- Deck under five plastic water tanks in a row.
- Datum: the middle of the steel frame below. Its long rails lie at y = ±305, end rails at x = ±1,150, cross rails at x = ±385; all are 40 mm wide.
- M5 threads in the long rails at x = ±300 and ±1,100.
- Posts stand at y = -325 and beyond; the deck must stay clear of them.
- Tanks are 450 x 630 mm, at pitch 460, centred on y = -5. Each weighs 1,050 N full.
- 32 mm pipes pass down at (0, -5), (±460, -5), (±920, -5), (-625, 245), (295, 245), (-340, -255) and (580, -255). Tanks may shift by a few millimetres.
- Wet, with chemical drips. Five a year.

Each tank reaches over both long rails, and the deck spans 570 mm between them. If the deck carried a full tank alone, the moment would be 1,050 x 570 / 8 = 75 N m. Across 450 mm of 12 mm plywood, less a 50 mm port, that makes 8 MPa, which plywood bears. The tank's own deep sides relieve it further.

The board is 2,340 x 646 mm: as long as the frame, and 2 mm clear of the posts. Nine 50 mm ports leave 9 mm round each pipe, so tanks can be set down without aiming. They stay off the long rails.

Eight countersunk holes keep the screw heads flush with the surface on which the tanks stand. A router cuts outline, ports and holes in one set-up. All faces and edges are then varnished, since water enters plywood mostly at its cut edges.

The part in FreeCAD (millimetres):

```python
"""Rear deck."""

import FreeCAD as App
import Part
from FreeCAD import Vector

POST_TUBE = (60, 60, 3)
STAND_TUBE = (40, 30, 3)
POST = POST_TUBE[0]
CLEAR = {5: 5.5, 6: 6.6, 8: 9, 10: 11}  # clearance holes by thread
BEND_R = 350
STAND_L = 2300
STAND_OUTER_Y = 660
STAND_W = STAND_TUBE[0]
STAND_INNER_Y = (POST + STAND_W) / 2
STAND_D = STAND_OUTER_Y - STAND_INNER_Y
STAND_Y = STAND_INNER_Y + STAND_D / 2
PLY_T, PANEL_D, PANEL_R = 12, 646, 3
DECK_SCREW_X = (-1100, -300, 300, 1100)
PANEL_SINK = 11.2
TANK_PITCH = 460
TANKS = [(k * TANK_PITCH, -BEND_R) for k in (-1, -2)] + [(k * TANK_PITCH, BEND_R) for k in range(-2, 3)]
INLET_AT, OVERFLOW_AT = (-165, 250), (120, -250)
DECK_PORT = 50


def spaced(count, pitch):
    return [(k - (count - 1) / 2) * pitch for k in range(count)]


def deck_ports(centre_x, side):
    """Where the pipes of that side's tanks pass its deck."""
    return [(x + dx - centre_x, y + dy - side * STAND_Y)
            for k, (x, y) in enumerate(TANKS) if y * side > 0
            for dx, dy in ([(0, 0), INLET_AT, OVERFLOW_AT] if k % 2 else [(0, 0)])]


def panel_screws(xs):
    return [(x, y) for y in spaced(2, STAND_D) for x in xs]


length = STAND_L + STAND_W
screws = DECK_SCREW_X
ports = deck_ports(0, 1)

board = Part.makeBox(length, PANEL_D, PLY_T, Vector(-length / 2, -PANEL_D / 2, -PLY_T))
corners = [e for e in board.Edges if abs(e.Length - PLY_T) < 1e-6]
board = board.makeFillet(PANEL_R, corners)

holes = [Part.makeCylinder(DECK_PORT / 2, PLY_T + 2, Vector(x, y, -PLY_T - 1)) for x, y in ports]
for x, y in panel_screws(screws):
    holes.append(Part.makeCylinder(CLEAR[5] / 2, PLY_T + 2, Vector(x, y, -PLY_T - 1)))
    # 90 degree countersink, as deep as its radius
    holes.append(Part.makeCone(0, PANEL_SINK / 2, PANEL_SINK / 2, Vector(x, y, -PANEL_SINK / 2)))

result = board.cut(holes).removeSplitter()
Part.show(result)
```
